- Closes two water pumps of a pool robot from above.
- Datum: centre of the pump casing, z 0 on its flat top.
- Scrolls: centred at ±(24.7, 24.7), radius growing from 25.5 to 39. Each opens into a duct 58 wide, one toward −y, one toward +y.
- Outlet flaps seat on slopes that cross y ±68.7 at z 0 and ±68 at z 2; stay inside.
- Six casing bosses for 2.9 screws: ±(53, 8.4), ±(35.9, 52.3), ±(25.8, −45).
- Nine guard bars per duct, 1.2 thick, 6 apart, from y 61 to 66.5, rise to z 0.8. A 5.6 mm finger must not spread them.
- The flaps' 2 mm hinge pins lie at y ±63.9, z 8.1, in seats open below at x ±36; keep them in.
- A few kPa inside; chlorinated water; 30,000 a year.

One plate over both pumps costs one mould and one set of screws, and a bridge 26 mm wide ties its halves together. The pressure is small, so 2 mm of ABS is enough, with two ribs 3.5 mm high along the bridge.

The outline follows the scrolls and ducts with 2 mm over for their walls, and stops at y ±68, just inside the flaps' seats. Under each scroll a lip 1.5 mm deep drops into the casing and centres the cover before the screws go in.

Eighteen grooves take the tips of the guard bars. They are wider at the mouth, so the bars find their way in, and close to 0.1 mm per side at the bottom. A bar held at both ends cannot be pushed aside.

Four small pads rise to z 7 under the hinge pins. With a 2 mm pin centred at z 8.1, that shuts the open seats and leaves the pins free to turn.

The part in FreeCAD (millimetres):

```python
"""Pump cover. The casing's flat top, z 0 in the brief, lies at z 130.5 here; front is -y. The turret is the hood over the pumps, which carries the outlet flaps."""

import math
import FreeCAD as App
import Part
from FreeCAD import Vector

SKIN = 2.5  # the turret's wall
DRAFT = math.tan(math.radians(1))
BOSS = 6.4
CLEAR = 3.3
ENDS = (0, 180)  # front and rear
RIM_R = 165
PLAY = 0.25  # water-lubricated plain bearings
TURRET = [(104, 81, 76, 18, 30), (143, 67, 71.5, 18, 30)]
SHOULDER = 14
FLAP_HALF = 33
FLAP_PIN_D = 2
LEAN = math.atan2(TURRET[0][1] - TURRET[1][1], TURRET[1][0] - TURRET[0][0])
BROW = (TURRET[1][1] - SHOULDER * math.tan((math.pi / 2 - LEAN) / 2), TURRET[1][0] - SHOULDER)  # centre of the turret's shoulder
FLAP_AXIS_ANGLE = math.radians(55)
FLAP_Y, FLAP_AXIS_Z = BROW[0] + (SHOULDER - 2.3) * math.cos(FLAP_AXIS_ANGLE), BROW[1] + (SHOULDER - 2.3) * math.sin(FLAP_AXIS_ANGLE)
POD_ANGLE = 45  # the line through both motors, from the x axis
MOTOR_U = 35
PUMP_XY = MOTOR_U * math.cos(math.radians(POD_ANGLE))
SCROLL = [(280, 25.5), (235, 26.3), (190, 27.5), (145, 29), (95, 31.3), (45, 33.8), (0, 39)]  # angle and radius, from the tongue on
DUCT_HALF = 29
RAMP_Y = 49
PUMP_TOP = 130.5
PUMP_WALL = 2
GUARD_BARS, GUARD_PITCH, GUARD_T, GUARD_Y, GUARD_IN = 9, 6, 1.2, (61, 66.5), 0.8  # across each duct, their tips in grooves of the cover; the 4.8 slots stop a child's finger of 5.6
COVER_SCREWS = [(-53, -8.4), (-35.9, -52.3), (25.8, -45)]  # round one pump


def drafted(x0, x1, y0, y1, z0, z1, grow0, grow1=0):
    """A tapered block from z0 up to z1, its rectangle grown by grow0 below and grow1 above."""
    # makeWedge tapers along y, so it is drawn lying down and then stood up
    wedge = Part.makeWedge(x0 - grow0, z0, -y1 - grow0, -y1 - grow1, x0 - grow1,
                           x1 + grow0, z1, -y0 + grow0, -y0 + grow1, x1 + grow1)
    return wedge.rotated(Vector(0, 0, 0), Vector(1, 0, 0), 90)


def pin(x, y, d, z0, z1):
    return Part.makeCylinder(d / 2, z1 - z0, Vector(x, y, z0))


def block(x0, x1, y0, y1, root, tip):
    """A drafted rib, of the given size at its tip."""
    return drafted(x0, x1, y0, y1, root, tip, DRAFT * (tip - root))


def slab(x0, x1, y0, y1, z0, z1):
    return Part.makeBox(x1 - x0, y1 - y0, z1 - z0, Vector(x0, y0, z0))


def around(shape, angles):
    return [shape.rotated(Vector(0, 0, 0), Vector(0, 0, 1), a) for a in angles]


def polar(r, angle):
    return r * math.cos(math.radians(angle)), r * math.sin(math.radians(angle))


def front_at(z, inset=0):
    """How far the turret's front stands from the centre."""
    return TURRET[0][1] - (z - TURRET[0][0]) * math.tan(LEAN) - inset / math.cos(LEAN)


def chamber(z, grow, height):
    """The front pump's scroll and duct; the impeller turns clockwise from above."""
    at = lambda r, angle: Vector(*polar(r + grow, angle), z) - Vector(PUMP_XY, PUMP_XY, 0)
    tongue, half = SCROLL[0][0] - 5.3 * grow, DUCT_HALF + grow
    scroll = [at(SCROLL[0][1], tongue), *[at(r, angle) for angle, r in SCROLL[1:]], Vector(half, -63 + 0.2 * grow, z)]
    duct = [scroll[-1], Vector(half, -85, z), Vector(-half, -85, z), Vector(-half, -63 + 0.3 * grow, z), at(SCROLL[0][1] + 0.9, tongue + 0.5), scroll[0]]
    curve = Part.BSplineCurve()
    curve.interpolate(scroll)
    wire = Part.Wire([curve.toShape(), *Part.makePolygon(duct).Edges])
    return Part.Face(wire).extrude(Vector(0, 0, height))


def cover_screws():
    return [(s * x, s * y) for s in (1, -1) for x, y in COVER_SCREWS]


def guard_places():
    return [(k - (GUARD_BARS - 1) / 2) * GUARD_PITCH for k in range(GUARD_BARS)]


top = PUMP_TOP + PUMP_WALL

plate = around(chamber(PUMP_TOP, PUMP_WALL, PUMP_WALL), ENDS)
plate.append(slab(-13, 13, -PUMP_XY, PUMP_XY, PUMP_TOP, top))  # ties the two halves
plate += [pin(x, y, BOSS + 0.6, PUMP_TOP, top) for x, y in cover_screws()]
for y in (-FLAP_Y + 2, FLAP_Y - 2):
    bar = slab(-FLAP_HALF - 5.5, FLAP_HALF + 5.5, y - 4.5, y + 4.5, PUMP_TOP, top)
    plate.append(bar.makeFillet(2, [e for e in bar.Edges if e.BoundBox.ZLength > 1]))
front = front_at(top, SKIN + 0.1)
cover = plate[0].multiFuse(plate[1:]).common(slab(-RIM_R, RIM_R, -front, front, PUMP_TOP, top)).removeSplitter()

lip = chamber(PUMP_TOP - 1.5, -0.25, 2).cut(chamber(PUMP_TOP - 2, -1.45, 3))
lip = lip.cut(slab(-60, 60, -90, -PUMP_XY - 15, PUMP_TOP - 3, top))
added = around(lip, ENDS)  # centres it in the scrolls
for x in (-FLAP_HALF - 3.25, FLAP_HALF + 3.25):  # pads that shut the seats of the flaps' pins
    for y in (-FLAP_Y + 0.6, FLAP_Y - 0.6):
        added.append(block(x - 1.8, x + 1.8, y - 1.3, y + 1.3, top - 0.5, FLAP_AXIS_Z - (FLAP_PIN_D + PLAY) / 2))
added += [block(x - 0.7, x + 0.7, -RAMP_Y, RAMP_Y, top - 0.5, top + 3.5) for x in (-10, 10)]
cover = cover.multiFuse(added).removeSplitter()

cuts = []
for x in guard_places():  # grooves, which keep the guard's bars from spreading
    groove = drafted(x - GUARD_T / 2, x + GUARD_T / 2, -GUARD_Y[1], -GUARD_Y[0], PUMP_TOP - 0.1, PUMP_TOP + GUARD_IN + 0.1, 0.4, 0.1)
    cuts += around(groove, ENDS)
cuts += [pin(x, y, CLEAR, PUMP_TOP - 0.1, top + 1) for x, y in cover_screws()]

result = cover.cut(cuts).removeSplitter()
Part.show(result)
```
